When the power fails, a knob on a gate operator pushes this part inward, and it shifts a key that frees the gate. Distances run inward from the case's front face.

- Inner end: meets a steel key whose face is at 77.5 and must move 6.2 mm further. In normal running the key turns at 50 rpm and a spring holds it on this part with about 50 N.
- Outer end: meets a hardened flat ring, tilted 10°, whose slope turns with the knob about an axis parallel to the part's and 18 mm to one side. At rest the ring's face crosses the part's axis at -16.15.
- On the way: a 6.2 mm hole in a plate at -4 to 0, a lip seal for 6 mm at 0 to 7, a 6.2 mm hole at 7 to 9.5, and from 16 on a 6.5 mm bore in the turning shaft.
- Up to 1.3 kN along the axis.
- Rain outside, oil inside; 4,000 a year.

The seal and the holes settle a 6 mm round rod. Its outer end stands outside the seal, where rain can reach it, so it is stainless 303, turned at the ends from bright bar, with the shank ground for the seal's lip.

The outer end is a dome of 10 mm radius. It covers slopes up to 17°, so the 10° ring never reaches its edge. The ring's push passes through the dome's centre, which lies only 2 mm outside the plate at rest, so the rod hardly bends. Against the tilted face, the dome's tip stands 0.15 mm behind the crossing with the axis, which makes the length 93.5 mm.

The inner end is flat with a 0.5 mm chamfer, to spread the spring's load on the turning key. At 1.3 kN the rod sees 46 MPa. The soft dome will bed in a flat about 1.3 mm wide, which costs some 0.02 mm of travel.

The part in CadQuery (millimetres):

```python
"""Push rod. Its inner end, at 77.5 in the brief, is at z = 0, and z runs outward."""

import cadquery as cq

ROD_D = 6
ROD_L = 93.5
ROD_DOME = 10
ROD_RIM = ROD_L - ROD_DOME + (ROD_DOME ** 2 - ROD_D ** 2 / 4) ** 0.5
ROD_MID = ROD_L - ROD_DOME + (ROD_DOME ** 2 - ROD_D ** 2 / 16) ** 0.5

rod = (
    cq.Workplane("XZ")
    .moveTo(0, 0)
    .lineTo(ROD_D / 2 - 0.5, 0)
    .lineTo(ROD_D / 2, 0.5)
    .lineTo(ROD_D / 2, ROD_RIM)
    .threePointArc((ROD_D / 4, ROD_MID), (0, ROD_L))
    .close()
    .revolve(360, (0, 0, 0), (0, 1, 0))
)

result = rod
```
